We need the rails from which cameras hang under a drone, 200 a year. The outside diameter is fixed at 12 mm, because the gimbals' clamps and closed eyes are made for it.

Measure from the rail's middle. Two blocks hold it, centred at ±160 mm, each 26 mm long with a 12.1 mm bore. In each block a screw with a dog point, 2.5 mm in diameter and 2.2 long, enters from the side and must keep the rail from sliding or turning. With both screws backed out, the rail has to slide free.

The payload hangs on clamps at ±45 mm. In a hard landing each clamp pulls down with 278 N. The drone's mass is critical, and it works outdoors.

Bending in the landing decides this one. From block to clamp is 115 mm, so the moment is 278 × 115 = 32 N m. A 12 mm tube with a 1 mm wall has 88 mm³, which gives 364 MPa. 6061 yields at about 275 and would stay bent, and with a 1.5 mm wall it would only just reach its limit. So I take 7075 tube with the 1 mm wall: it holds and is lighter.

The tube is sawn to 356 mm, which lets it show 5 mm beyond each block, enough to push it out. At ±160 mm a 2.6 mm hole goes through both walls for the dog points. These holes lie in the rail's sides, level with its axis, where a downward load hardly stretches or squeezes the wall, so they don't weaken the rail. It has no other features, because a closed eye must pass over its whole length. Anodising protects it.

The part in build123d (millimetres):

```python
"""Rail. With its two set screws backed out it slides from its blocks, and takes closed eyes."""

from build123d import *

CROSS_Y = 160
TUBE_WALL = 1
RAIL_D = 12
RAIL_L = 356
DOG_HOLE = 2.6
UP = (Align.CENTER, Align.CENTER, Align.MIN)


def drill(at, along, d, depth):
    with Locations(Plane(origin=at, z_dir=along)):
        Cylinder(d / 2, depth, align=UP, mode=Mode.SUBTRACT)


def tube(d, wall, length):
    with BuildPart() as piece:
        with BuildSketch():
            Circle(d / 2)
            Circle(d / 2 - wall, mode=Mode.SUBTRACT)
        extrude(amount=length / 2, both=True)
    return piece.part


d = RAIL_D
wall = TUBE_WALL
length = RAIL_L
hole = DOG_HOLE
places = (-CROSS_Y, CROSS_Y)

with BuildPart() as piece:
    add(tube(d, wall, length))
    for z in places:
        drill((d, 0, z), (-1, 0, 0), hole, 2 * d)

result = piece.part
```
